Hold a window on the front of an optical sensor head, watertight, and so that it can be changed in the field.

The housing's front face is the datum, z forward. Behind it runs an outside thread, M64 x 1.5, 14 mm long; behind that the housing is 68 mm across. On the face lies a flat rubber ring, 1.2 mm thick, to be squeezed to 1.0, and on that the window, 60 mm across and 3 thick, so its front is at z = 4. The window is brittle.

The sensors need a clear view 50 mm across, with no glare from the edge. The head rides on a fire nozzle in a dusty shed and is hosed down. Annual need: 300.

A screwed ring presses evenly all round, which suits a brittle window, and comes off with a strap wrench. It is turned from 6061-T6 hollow bar, with thread and window seat cut in one chucking, so that the lip bears flat.

The lip is 3 mm thick and laps the window by 5 mm, leaving the 50 mm view. Its front edge is chamfered at 45 degrees to open the view sideways. The inside is matt black against glare, the outside anodised.

Behind the lip a pocket of 60.3 mm centres the window. The pocket's step stands 0.6 mm off the housing's face when the rubber is at 1.0. An overtightened ring would land on metal only with the rubber at 0.4, a third of its thickness, so the step doesn't guard the squeeze. The turn sets it: from where the ring first grips window and rubber, 0.2 mm is 48 degrees.

The thread engages over 7.6 mm, five turns, and ends in a relief. The outside is 72 mm, which leaves 4 mm of wall over the thread, and the whole ring is 17 mm long.

CAD program (FreeCAD, mm):

```python
"""Bezel, drawn in its place on the housing: z = 0 is the housing's back, and its front face, the brief's datum, is at z = 104."""

import FreeCAD as App
import Part
from FreeCAD import Vector

GASKET_GAP = 1
HEAD_L = 104
HEAD_THREAD = 64
HEAD_THREAD_L = 14
WINDOW_D, WINDOW_T, BEZEL_OD, BEZEL_LIP, BEZEL_OPEN = 60, 3, 72, 3, 50


def section(profile):
    """The half section of a round piece, from (diameter, z) corners; a third number chamfers the corner."""
    corners = [Vector(p[0] / 2, 0, p[1]) for p in profile]
    points = []
    for i, p in enumerate(profile):
        corner = corners[i]
        if len(p) > 2:
            before = (corners[i - 1] - corner).normalize()
            after = (corners[(i + 1) % len(corners)] - corner).normalize()
            points += [corner + before * p[2], corner + after * p[2]]
        else:
            points.append(corner)
    return Part.Face(Part.makePolygon(points + points[:1]))


def band(inner, outer, z0, z1):
    return section([(inner, z0), (outer, z0), (outer, z1), (inner, z1)])


BEZEL_FLOOR = HEAD_L + GASKET_GAP + WINDOW_T
BEZEL_START = HEAD_L - HEAD_THREAD_L + 4
BEZEL_OUTSIDE = [(BEZEL_OD, BEZEL_START, 1), (BEZEL_OD, BEZEL_FLOOR + BEZEL_LIP, 2)]
BEZEL_INSIDE = [(BEZEL_OPEN + 3, BEZEL_FLOOR + BEZEL_LIP), (BEZEL_OPEN, BEZEL_FLOOR + BEZEL_LIP - 1.5), (BEZEL_OPEN, BEZEL_FLOOR), (WINDOW_D + 0.3, BEZEL_FLOOR),
                (WINDOW_D + 0.3, HEAD_L + 0.6), (HEAD_THREAD, HEAD_L + 0.6), (HEAD_THREAD, BEZEL_START, 0.5)]
BEZEL_RELIEF = (HEAD_THREAD + 0.6, HEAD_L - 2.4, HEAD_L + 0.6)

part = section(BEZEL_OUTSIDE + BEZEL_INSIDE).revolve(Vector(0, 0, 0), Vector(0, 0, 1), 360)
relief = band(WINDOW_D, *BEZEL_RELIEF).revolve(Vector(0, 0, 0), Vector(0, 0, 1), 360)

result = part.cut(relief).removeSplitter()
Part.show(result)
```
